Housing of a hand-keyed lathe chuck running at 3,000 r/min in chips and coolant; 5,000 a year. Depths are from the front face, in mm.
- Outside 160, length 65; a 40 bar passes through.
- At 0, 120 and 240°: radial jaws 19.97 wide, teeth to 23.55 deep. Side grooves 5 to 15 deep leave a 13.6 neck. The jaws differ, marked by one, two or three dots.
- Scroll ring: bore 70, outside 124, 20.05 to 36.3 deep, centred within 0.03 of the rear recess.
- At 60, 180 and 300°, 43 deep: pinions with 27.95 journals (radius 63 to 79.4) and 11.95 pilots (from radius 25.5).
- Their M6 pins enter from behind, 71 out, 12.5 beside the pinion axis; 4.8 shanks end 31 deep.
- Cover: 124.6 across, 54 to 60 deep, three M5 on 58.
- Rear: recess 130 x 5, three M8 on 142.
- Each jaw tips with 450 Nm, with as little as 43 in its slot, 4 of that its bevelled nose.

Most of this part is cavity, slots and hub, which suits a sand casting in GJL-300, stress relieved before finishing.

A 69.97 mm hub stands in the 125 mm cavity and centres the scroll. Hub and recess are finished in one chucking to hold 0.03 mm. The cavity floor, 20 mm deep, stops the scroll in front.

The jaw slots are 20 mm wide and 25 mm deep, which clears the teeth. Ribs 3 mm wide and 10 mm high fill the jaws' side grooves. Behind the bevelled nose as little as 39 mm of jaw bears on them. The 450 Nm then acts over about 26 mm, so each end carries 17.3 kN: 148 MPa mean on two ribs, which iron bears in compression. The slots run from bore to rim, so cutter and wheel pass through. Dots in their floors match the jaws.

Pinion journals run in 28 mm bores through the wall and pilots in 12 mm holes in the hub. The holes stop at radius 24.5, leaving 2 mm to the 45 mm bore, so chips stay out.

The model, in CadQuery:

```python
"""Body."""

from math import cos, radians, sin
import cadquery as cq

BODY_D, BODY_L, BORE_D = 160, 65, 45
RIM_CHAMFER, EDGE = 1.5, 1
SLOTS = (0, 120, 240)
SLOT_W, SLOT_DEPTH = 20, 25
RIB_GAP, RIB_TOP, RIB_BOTTOM = 14, -5, -15
PLAY = 0.03
CAVITY_D, CAVITY_FLOOR, SCROLL_BORE, HUB_END = 125, -20, 70, -54
HUB_D = SCROLL_BORE - PLAY
DOT_D = 2
DOT_PITCH = 3
SLOT_DOTS = 64
RECESS_D, RECESS_DEPTH, MOUNT_CIRCLE = 130, 5, 142  # plain chuck 160, three M8
MOUNT_M = 8
COVER_M = 5
COVER_CIRCLE = 58
PITCH = {5: 0.8, 6: 1, 8: 1.25, 10: 1.5}  # metric coarse threads
MOUNT_TAP, COVER_TAP, PIN_TAP = 16, 11, 14.5  # thread depths
PINIONS = (60, 180, 300)
PINION_Z = -43
JOURNAL_D = 28
PILOT_D = 12
PILOT_FLOOR = 24.5
TOE = 42
PIN_U = 71
PIN_V = 12.5
PIN_M = 6
PIN_COUNTERBORE = 9
PIN_SEAT = 3
PIN_MOUTH = 6.6
PIN_MOUTH_DEPTH = 5
PIN_HOLE_DEPTH = 36
COVER_BACK = RECESS_DEPTH - BODY_L


def polar(r, angle):
    return cq.Vector(r * cos(radians(angle)), r * sin(radians(angle)), 0)


def radial(angle):
    """The frame of a pinion: its origin is the apex of the gear cones."""
    return cq.Plane(origin=(0, 0, PINION_Z), xDir=(0, 0, 1), normal=polar(1, angle))


def turned(angle, x, y, z):
    """A place at (x, y, z), turned about the body's axis."""
    return cq.Location((0, 0, 0), (0, 0, 1), angle) * cq.Location((x, y, z))


def from_behind(circle, z):
    """Three places behind the slots for screws that point forward."""
    return [turned(angle, circle / 2, 0, z) for angle in SLOTS]


PIN_HOLES = [turned(angle, PIN_U, PIN_V, -BODY_L) for angle in PINIONS]


def core_depth(m, depth):
    """How deep a thread's core hole is drilled."""
    return depth + 2.5 * PITCH[m]


def tapped_hole(m, depth, drilled=None):
    """A blind tapped hole from z = 0 up, with its core hole and drill point."""
    core, drilled = round(m - PITCH[m] + 0.01, 1) / 2, drilled or core_depth(m, depth)
    return (
        cq.Workplane("XZ")
        .polyline([(0, 0), (0, drilled + 0.6 * core), (core, drilled), (core, depth), (m / 2, depth), (m / 2, 0)])
        .close()
        .revolve(360, (0, 0, 0), (0, 1, 0))
    )


def dot_places(number, x):
    return [(x, (k - (number - 1) / 2) * DOT_PITCH) for k in range(number)]


r, bore = BODY_D / 2, BORE_D / 2
section = [
    (bore + EDGE, 0), (bore, -EDGE),
    (bore, HUB_END),
    (HUB_D / 2 - EDGE, HUB_END), (HUB_D / 2, HUB_END + EDGE),  # leads the scroll on
    (HUB_D / 2, CAVITY_FLOOR), (CAVITY_D / 2, CAVITY_FLOOR),
    (CAVITY_D / 2, COVER_BACK), (RECESS_D / 2, COVER_BACK),
    (RECESS_D / 2, -BODY_L + EDGE / 2), (RECESS_D / 2 + EDGE / 2, -BODY_L),
    (r - EDGE / 2, -BODY_L), (r, -BODY_L + EDGE / 2),
    (r, -RIM_CHAMFER), (r - RIM_CHAMFER, 0),
]
body = cq.Workplane("XZ").polyline(section).close().revolve(360, (0, 0, 0), (0, 1, 0))

# ribbed jaw slots
side = [
    (SLOT_W / 2, 0), (SLOT_W / 2, RIB_TOP), (RIB_GAP / 2, RIB_TOP),
    (RIB_GAP / 2, RIB_BOTTOM), (SLOT_W / 2, RIB_BOTTOM), (SLOT_W / 2, -SLOT_DEPTH),
]
slot = cq.Workplane("YZ").polyline(side + [(-y, z) for y, z in reversed(side)]).close().extrude(BODY_D)
dot = cq.Solid.makeCone(DOT_D / 2, 0, DOT_D / 2, cq.Vector(0, 0, 0), cq.Vector(0, 0, -1))
for number, angle in enumerate(SLOTS, 1):
    body = body.cut(slot.rotate((0, 0, 0), (0, 0, 1), angle))
    for x, y in dot_places(number, SLOT_DOTS):
        body = body.cut(cq.Workplane(obj=dot.moved(turned(angle, x, y, -SLOT_DEPTH))))

# journal seats in the wall, pilot seats in the hub
for angle in PINIONS:
    pinion = cq.Workplane(radial(angle))
    body = body.cut(pinion.workplane(offset=TOE).circle(JOURNAL_D / 2).extrude(r))
    body = body.cut(pinion.workplane(offset=PILOT_FLOOR).circle(PILOT_D / 2).extrude(r))

pin_hole = (
    tapped_hole(PIN_M, PIN_TAP, PIN_HOLE_DEPTH)
    .union(cq.Workplane("XY").circle(PIN_MOUTH / 2).extrude(PIN_MOUTH_DEPTH))
    .union(cq.Workplane("XY").circle(PIN_COUNTERBORE / 2).extrude(PIN_SEAT))
)
for hole, places in (
    (pin_hole, PIN_HOLES),
    (tapped_hole(MOUNT_M, MOUNT_TAP), from_behind(MOUNT_CIRCLE, -BODY_L)),
    (tapped_hole(COVER_M, COVER_TAP), from_behind(COVER_CIRCLE, HUB_END)),
):
    for place in places:
        body = body.cut(cq.Workplane(obj=hole.val().moved(place)))

result = body
```
